- A pair of these holds the lower eye of the cylinder that raises a rig's drill unit.
- Datum: the pin's axis, which is horizontal. The pin is 30 mm across.
- The eye between the two is 30 wide, and the gap for it is 32.
- They are carried by a steel cross tube whose upright face is 35 from the pin's axis. The tube is 80 high, centred on the axis, and its corners are rounded to 12, which leaves 56 of the face flat. It stands on the hull's floor plate.
- The cylinder's barrel, 92 across, begins 45 above the axis and passes over the tube.
- Load: 120 kN on the pair, up or down, when a stuck string is pulled from a steep hole.
- Surroundings: wet and dirty, inside the hull.
- 160 a year.

Each lug takes 60 kN on a short arm. I cut it by laser from 15 mm S355 plate and weld it to the tube's face.

The root is as high as the tube, but touches it only on the flat 56 mm. On these alone 60 kN × 35 mm on a section modulus of 15 × 56² / 6 = 7,840 mm³ would give 268 MPa, with 71 MPa of mean shear, which leaves a factor of only 1.3 to the yield of S355. So the gaps at the tube's rounded corners, which open to 12 mm, must be filled flush with weld, before the tube is set on the floor plate, which closes the lower one. The root then carries on its full 80 mm, where a section modulus of 15 × 80² / 6 = 16,000 mm³ brings the stress down to 131 MPa, with 50 MPa of mean shear. The pin bears on 30 × 15 mm with 133 MPa. Both suit S355, so no boss has to be welded round the hole.

The top edge slopes down from 40 above the axis to 36, and so stays under the barrel, which begins at 45. The nose ends 36 beyond the axis, with its corners rounded to 34, and leaves 21 mm of metal outside the hole. The hole is 30.3, which lets the pin go in by hand after welding and paint.

The part in OpenSCAD (millimetres):

```openscad
// Cylinder lug. z is the pin's axis, y points up, and the tube lies toward -x.

$fn = 96;

CROSS_H = 80;
LUG_T = 15;
LUG_REACH = 35;
LIFT_PIN_D = 30;
NOSE_X = 36;
NOSE_Y = 36;    // half height of the nose before rounding
NOSE_R = 34;
eps = 0.01;

reach = LUG_REACH;
low = -CROSS_H / 2;
high = CROSS_H / 2;

// The long edges taper toward the nose; each corner arc is tangent to its edge.
taper = atan((high - NOSE_Y) / (NOSE_X + reach));
arc_x = NOSE_X - NOSE_R;
arc_y = NOSE_Y + NOSE_R * tan(taper) - NOSE_R / cos(taper);

function arc(center, r, from, to, steps = $fn / 4) =
    [for (i = [0:steps])
        let (a = from + (to - from) * i / steps)
        center + r * [cos(a), sin(a)]];

module outline() {
    polygon(concat(
        [[-reach, low]],
        arc([arc_x, -arc_y], NOSE_R, taper - 90, 0),
        arc([arc_x, arc_y], NOSE_R, 0, 90 - taper),
        [[-reach, high]]
    ));
}

difference() {
    linear_extrude(LUG_T) outline();
    translate([0, 0, -eps])
        cylinder(d = LIFT_PIN_D + 0.3, h = LUG_T + 2 * eps);
}
```
